- Turns a pool cleaner's hose swivel when pegs push it, and guides the swivel in the housing's collar. Datum: top of the swivel's flange, z up.
- Swivel tube: 41.7 mm at z 0, 40.9 mm at z 50. Four keys at 90 degrees, 6 mm wide, 4 mm high, centred at radius 21.8.
- Collar: underside z 28, top z 45, bore 47.3 narrowing upward to 47.0 mm. The hose cuff begins at z 65.
- Peg wheel: horizontal axis at z -14, its face 42 mm from the swivel's axis. It has pegs on six of ten places: five are 6 mm thick, at radius 20.4, and reach in to 34 mm; the first is a sprung wedge that reaches in to 38 mm.
- Each pass must turn the swivel 90 to 150 degrees against 1.2 N m.
- When the head is lifted by its hose, its weight (14 N dry, plus water) hangs here.
- Sandy water, no grease; 40,000 a year.

Each peg moves the sprocket by one tooth, so 17 teeth give 6 x 21.2 = 127 degrees a pass. The teeth end at 41 mm, 1 mm short of the wheel's face. At about 37 mm a peg pushes with 1.2 / 0.037 = 32 N.

Pegs rise from below and may meet a tooth square. Each tooth therefore has a keel underneath, which turns the peg aside, and flanks that lean in above, so the load doesn't lift the sprocket.

The hub rises through the collar as a bearing with about 0.7 mm of play for sand, and ends 5.5 mm above it with a chamfer. Six ribs stop 0.7 mm under the collar and take the weight when the head hangs on its hose. Four keyways carry the torque. Acetal suits the sliding, and the mould parts at the widest line of the teeth.

The model, in FreeCAD:

```python
"""Swivel sprocket. Its hub rises through the housing's collar, and is the swivel's upper bearing.
The datum, the top of the swivel's flange, is at Z 118 here: take 118 off each height to get the brief's z."""

from math import radians, tan
import FreeCAD as App
import Part
from FreeCAD import Vector

DRAFT = 0.5
COLLAR_FOOT = 146
SPROCKET_TEETH, SPROCKET_ROOT, SPROCKET_TIP, SPROCKET_Z, SPROCKET_TOOTH_W, SWIVEL_PLAY = 17, 32.5, 41, 123.8, (5.6, 4), 0.7
STEM_D = 40.6
RING_D = 46.2
RING_Z = 168.5
RING_CHAMFER = (2, 3)
SWIVEL_FLANGE_Z = 118
KEY_W = 6
KEY_H = 4
CUFF_Z = 183


def slope(height, angle=DRAFT):
    return height * tan(radians(angle))


def half_section(*points):
    """A face of (radius, height) points, to be revolved about Z."""
    return Part.Face(Part.makePolygon([Vector(r, 0, z) for r, z in points + points[:1]]))


def stem_r(z):
    return STEM_D / 2 + slope(CUFF_Z - z)


def tapered_block(length, width, height, angle=DRAFT):
    """A block on the XY plane, centred on Z, whose four sides lean in."""
    x, y, lean = length / 2, width / 2, slope(height, angle)
    block = Part.makeWedge(-x, 0, -y, lean - y, lean - x, x, height, y, y - lean, x - lean)
    return block.rotated(Vector(0, 0, 0), Vector(1, 0, 0), 90)


def polar(shape, count, start=0):
    """Copies of a shape, evenly spaced about Z."""
    return [shape.rotated(Vector(0, 0, 0), Vector(0, 0, 1), start + i * 360 / count) for i in range(count)]


ring, low, high = RING_D / 2, SPROCKET_Z - 1.6, SPROCKET_Z + 3
hub = ring + slope(RING_Z - SPROCKET_Z)
sprocket = half_section((stem_r(SWIVEL_FLANGE_Z) + 0.1, SWIVEL_FLANGE_Z), (hub - 0.1, SWIVEL_FLANGE_Z), (hub, SPROCKET_Z - 1.2), (SPROCKET_ROOT - 3, SPROCKET_Z - 1.2),
                        (SPROCKET_ROOT - 2.5, low), (SPROCKET_ROOT - 0.5, low), (SPROCKET_ROOT, SPROCKET_Z), (SPROCKET_ROOT - 0.5, high), (SPROCKET_ROOT - 2.5, high),
                        (SPROCKET_ROOT - 3, SPROCKET_Z + 1.2), (hub, SPROCKET_Z + 1.2), (ring, RING_Z - RING_CHAMFER[1]), (ring - RING_CHAMFER[0], RING_Z),
                        (stem_r(RING_Z) + 0.1, RING_Z)).revolve(Vector(0, 0, 0), Vector(0, 0, 1), 360)

# kite-shaped teeth: the keel turns a rising peg aside, and the flanks lean in, so that the load doesn't lift them off it
sections = []
for r, width in zip((SPROCKET_ROOT - 1.5, SPROCKET_TIP), SPROCKET_TOOTH_W):
    points = [(0.1, -1.3), (width / 2, 0), (width / 2 - 1, 2.8), (1 - width / 2, 2.8), (-width / 2, 0), (-0.1, -1.3)]
    sections.append(Part.makePolygon([Vector(r, y, SPROCKET_Z + z) for y, z in points + points[:1]]))
tooth = Part.makeLoft(sections, True, True)
teeth = polar(tooth, SPROCKET_TEETH)

# ribs that bear under the collar when the head is lifted by its hose, and keyways
rib = tapered_block(4.4, 2.2, COLLAR_FOOT - SWIVEL_PLAY - SPROCKET_Z)
rib.translate(Vector(ring + 1.5, 0, SPROCKET_Z))
ribs = polar(rib, 6, 10)
keyway = tapered_block(5, KEY_W + 0.2, KEY_H + 0.3, 1)
keyway.translate(Vector(ring - 1, 0, SWIVEL_FLANGE_Z))
keyways = polar(keyway, 4)

result = sprocket.multiFuse(teeth + ribs).removeSplitter().cut(keyways)
Part.show(result)
```
